A servo motor with a 60 mm square flange hangs in a 64 mm wide opening in a robot's upper arm, and this part holds it there and lets its belt be tensioned. Taking the motor's axis as datum, the motor has a 50 mm pilot and four M5 clearance holes on a 70 mm circle; the arm has flat pads from 32 to 45 mm on both sides, with M4 threads 37 mm to each side and 8 mm up and down. M6 cap screws with 10 mm heads also stand on the pads, 38 mm to each side, 25.3 mm toward the driven pulley and 31.1 mm away from it. The motor must move 3 mm toward the driven pulley, to slip the belt on, and 1 mm away from it. A second motor of the same size stands 62.3 mm behind and can come 1 mm nearer. The belt pulls with up to 320 N, 23.5 mm outside the pads; 800 a year, indoors under a sealed cover.

Everything here lies in one plane, so a flat plate does it: 6 mm mild steel, cut by laser, tapped in a jig and zinc plated. At that thickness the steel gives the M5 motor screws 1.2 diameters of thread, and no nuts are needed.

The middle is 60 mm square, like the motor. With both motors moved 1 mm toward each other, 0.3 mm still remains between them. Ears 33 mm high bring the width to 87 mm, to reach the pads beside the opening. With the motor moved 3 mm toward the driven pulley, they still clear the M6 heads by 25.3 - 5 - 16.5 - 3 = 0.8 mm, so they can't be made higher on that side.

A 50.3 mm hole takes the motor's pilot. Four slots, 4.5 mm wide, give 3 mm of travel one way and 1 mm the other. Four M4 screws at about 3 kN each hold 4 x 3,000 x 0.15 = 1,800 N by friction, well above the belt's pull.

CAD program (build123d, mm):

```python
"""Arm motor plate."""

import math
from functools import cache
from typing import NamedTuple
from build123d import *

X, Y, Z = Vector(1, 0, 0), Vector(0, 1, 0), Vector(0, 0, 1)
DRAFT = 1.1
LEAD_IN = 0.5
PITCH = {2.5: 0.45, 3: 0.5, 4: 0.7, 5: 0.8, 6: 1, 8: 1.25, 10: 1.5, 12: 1.75}
CLEARANCE = {2.5: 2.9, 3: 3.4, 4: 4.5, 5: 5.5, 6: 6.6, 10: 11}
SLOT_WIDTH = {**CLEARANCE, 3: 3.6}
SUNK_HEAD = 2.24  # ISO 10642: across, in diameters


class Motor(NamedTuple):
    """An AC servo motor. z = 0 is the flange; the shaft looks along +z, the sockets along +x."""

    watts: int
    frame: float
    flange_t: float
    pilot: float
    pcd: float
    screw: int
    shaft: float
    shaft_length: float
    stator: float
    brake: float
    encoder: float


MOTOR_400 = Motor(400, 60, 6, 50, 70, 5, 14, 30, 74, 32, 20)
SLACKEN, TIGHTEN = 3, 1  # each motor slides so far toward its driven pulley, and away from it
ARM_PLATE_T, ARM_PLATE_PITCH = 6, (74, 16)


def facing(point, out):
    """The plane through a point that looks along out."""
    return Plane(point, x_dir=Y if abs(Vector(out).X) > 0.99 else X if abs(Vector(out).X) < 0.01 else Z, z_dir=out)


def polar(r, degrees):
    return r * math.cos(math.radians(degrees)), r * math.sin(math.radians(degrees))


def circle_of(point, out, pcd, count, start=0):
    """Points on a bolt circle; count may be a list of angles."""
    angles = [start + 360 * k / count for k in range(count)] if isinstance(count, int) else count
    return [facing(point, out).from_local_coords(polar(pcd / 2, a)) for a in angles]


def corners(point, out, pitch):
    return [facing(point, out).from_local_coords((i * pitch[0] / 2, j * pitch[1] / 2)) for i, j in ((1, 1), (-1, 1), (-1, -1), (1, -1))]


def lean(length, degrees=DRAFT):
    return length * math.tan(math.radians(degrees))


class Holes(NamedTuple):
    """Like holes that start at points of a face, which looks along out.

    kind: drill, sunk (with a countersink), spot (faced), tap, ream, bore (milled) or seat (a fit with a lead-in)."""

    name: str
    kind: str
    at: list
    out: Vector
    d: float
    depth: float
    blind: bool = False
    above: float = 0  # the cut starts so far above the points
    fine: float = 0  # pitch, if not coarse
    point: float = 140  # the drill's angle

    @property
    def pitch(self):
        return self.fine or PITCH[self.d]

    @property
    def screw(self):
        """The screw that passes a clearance hole."""
        return next(size for size, d in CLEARANCE.items() if d == self.d)

    @property
    def drill(self):
        return self.d - self.pitch if self.kind == "tap" else self.d - 0.2 if self.kind == "ream" else self.d

    @property
    def drilled(self):
        """Depth of the drill's full diameter."""
        return self.depth + (0 if not self.blind else 2 * self.pitch if self.kind == "tap" else 1 if self.kind == "ream" else 0)


def tapped(name, at, out, screw, depth, blind=True, **more):
    return Holes(name, "tap", at, out, screw, depth, blind, **more)


def sunk_d(hole):
    return SUNK_HEAD * hole.screw + 0.1


def revolved(points):
    """The solid that an outline of (radius, z) sweeps about z."""
    return Solid.revolve(Face(Wire.make_polygon([(r, 0, z) for r, z in points])), 360, Axis.Z)


def cut_holes(*tables):
    for h in tables:
        r, outline = h.d / 2, [(0, h.above)]
        mouth = LEAD_IN if h.kind == "seat" else (sunk_d(h) - h.d) / 2 if h.kind == "sunk" else 0
        outline += [(r + mouth, h.above)] * bool(h.above) + ([(r + mouth, 0), (r, -mouth)] if mouth else [(r, 0)] * (not h.above)) + [(r, -h.depth)]
        if h.drilled > h.depth:
            outline += [(h.drill / 2, -h.depth), (h.drill / 2, -h.drilled)]
        outline += [(0, -h.drilled - h.blind * lean(h.drill / 2, 90 - h.point / 2))]
        with Locations(*[facing(p, h.out) for p in h.at]):
            add(revolved(outline), mode=Mode.SUBTRACT)


def shape_of(points, r=0):
    with BuildSketch() as sketch:
        area = sum(a[0] * b[1] - a[1] * b[0] for a, b in zip(points, points[1:] + points[:1]))
        Polygon(*(points if area > 0 else points[::-1]), align=None)
        if r:
            fillet(sketch.vertices(), r)
    return sketch.sketch


def plate(sketch, thickness, *holes):
    with BuildPart() as flat:
        extrude(sketch, thickness, dir=Z)
        cut_holes(*holes)
    return flat.part


def flat_points(points):
    return [(p.X, p.Y) for p in points]


def ring_of(z, out, pcd, count, start=0):
    return circle_of(Z * z, out, pcd, count, start)


def cut_out(sketch, holes=(), slots=(), windows=()):
    """holes: (points, diameter); slots: (points, width, the way to the driven pulley in degrees from +x); windows: sketches."""
    with BuildSketch() as flat:
        add(sketch)
        for points, d in holes:
            with Locations(*points):
                Circle(d / 2, mode=Mode.SUBTRACT)
        for points, wide, turn in slots:
            with Locations(*[Location(p, turn) * Pos((TIGHTEN - SLACKEN) / 2, 0) for p in points]):
                SlotCenterToCenter(SLACKEN + TIGHTEN, wide, mode=Mode.SUBTRACT)
        for opening in windows:
            add(opening, mode=Mode.SUBTRACT)
    return flat.sketch


def grid(pitch, u=0, v=0):
    return flat_points(corners((u, v, 0), Z, pitch))


def through(name, points, screw, thickness, **more):
    return tapped(name, [Vector(u, v, thickness) for u, v in points], Z, screw, thickness, False, **more)


def motor_plate(outline, motor, thickness, slots, screw, turn=0):
    """The motor's axis is the origin; the slots let it slide to tension the belt."""
    flat = cut_out(outline, [([(0, 0)], motor.pilot + 0.3)], [(slots, SLOT_WIDTH[screw], turn)])
    return flat, thickness, through("motor screws", flat_points(ring_of(0, Z, motor.pcd, 4, 45)), motor.screw, thickness)


def mirrored(upper):
    return upper + [(u, -v) for u, v in upper[::-1]]


@cache
def arm_plate():
    half, ear, reach = MOTOR_400.frame / 2, ARM_PLATE_PITCH[1] / 2 + 8.5, ARM_PLATE_PITCH[0] / 2 + 6.5
    outline = shape_of(mirrored([(-reach, ear), (-half, ear), (-half, half), (half, half), (half, ear), (reach, ear)]), 2)
    return motor_plate(outline, MOTOR_400, ARM_PLATE_T, grid(ARM_PLATE_PITCH), 4, 90)


@cache
def make_arm_motor_plate():
    return plate(*arm_plate())


result = make_arm_motor_plate()
```
